Householders read their credit on a display behind the front of a prepaid electricity meter, and this part closes the opening in front of it for good, to IP54. The opening in the polycarbonate cover is 51.5 x 22.5 mm with 1 mm corners, and the cover is 1 mm thick at its edge. Behind the cover's inner face there is room for 57 x 28 mm, centred on the opening, down to the display's glass 2.5 mm away, which must not be touched. The display is live, so no gap may remain; 200,000 meters a year each take one.

The part must be clear, watertight and fixed for good. Clear polycarbonate is the cover's own polymer, so the two can be welded by ultrasound, without glue or a separate seal. Moulding in a polished tool gives the optical faces.

A flange of 55.5 x 26.5 mm lies behind the cover and overlaps the opening by 2 mm all round, which gives room for the weld. On the flange runs an unbroken ridge, 0.5 mm wide and 0.3 mm high, 1.4 mm outside the opening. It melts first and makes the seal.

The middle is raised by 0.8 mm and fills the opening with 0.1 mm of play on each side, which also places the part for welding. Its face then lies 0.2 mm below the opening's front edge. The flange is 1.5 mm thick, which leaves 1 mm to the display's glass.

The model, in OpenSCAD:

```openscad
// Window.

$fn = 96;

OPENING = [51.5, 22.5];
RIDGE_W = 0.5;  // energy directors of the ultrasonic welds, drawn before they melt flat
RIDGE_H = 0.3;
DRAFT = 30;
eps = 0.01;

module plate(size, r, grow = 0) {
    offset(r = r)
        square([for (s = size) s + 2 * (grow - r)], center = true);
}

// A rounded plate whose corner radius runs from r1 to r2, with its sides moving along.
module drafted_plate(centres, h, r1, r2) {
    hull()
        for (x = [-1, 1], y = [-1, 1])
            translate([x * centres[0] / 2, y * centres[1] / 2, 0])
                cylinder(h = h, r1 = r1, r2 = r2);
}

// The ridge that starts an ultrasonic weld, along a rounded rectangle.
module director(z, size, r) {
    centres = [for (s = size) s - 2 * r];
    slope = tan(DRAFT);
    outer = r + RIDGE_W / 2;
    inner = r - RIDGE_W / 2;

    translate([0, 0, z])
        difference() {
            drafted_plate(centres, RIDGE_H, outer, outer - RIDGE_H * slope);
            translate([0, 0, -eps])
                drafted_plate(centres, RIDGE_H + 2 * eps,
                              inner - eps * slope,
                              inner + (RIDGE_H + eps) * slope);
        }
}

module window() {
    translate([0, 0, -1.5])
        linear_extrude(1.5)
            plate(OPENING, r = 2, grow = 2);
    translate([0, 0, -1])
        linear_extrude(1 + 0.8)
            plate(OPENING, r = 1, grow = -0.1);
    director(0, [for (s = OPENING) s + 2 * 1.4], r = 1.5);
}

window();
```
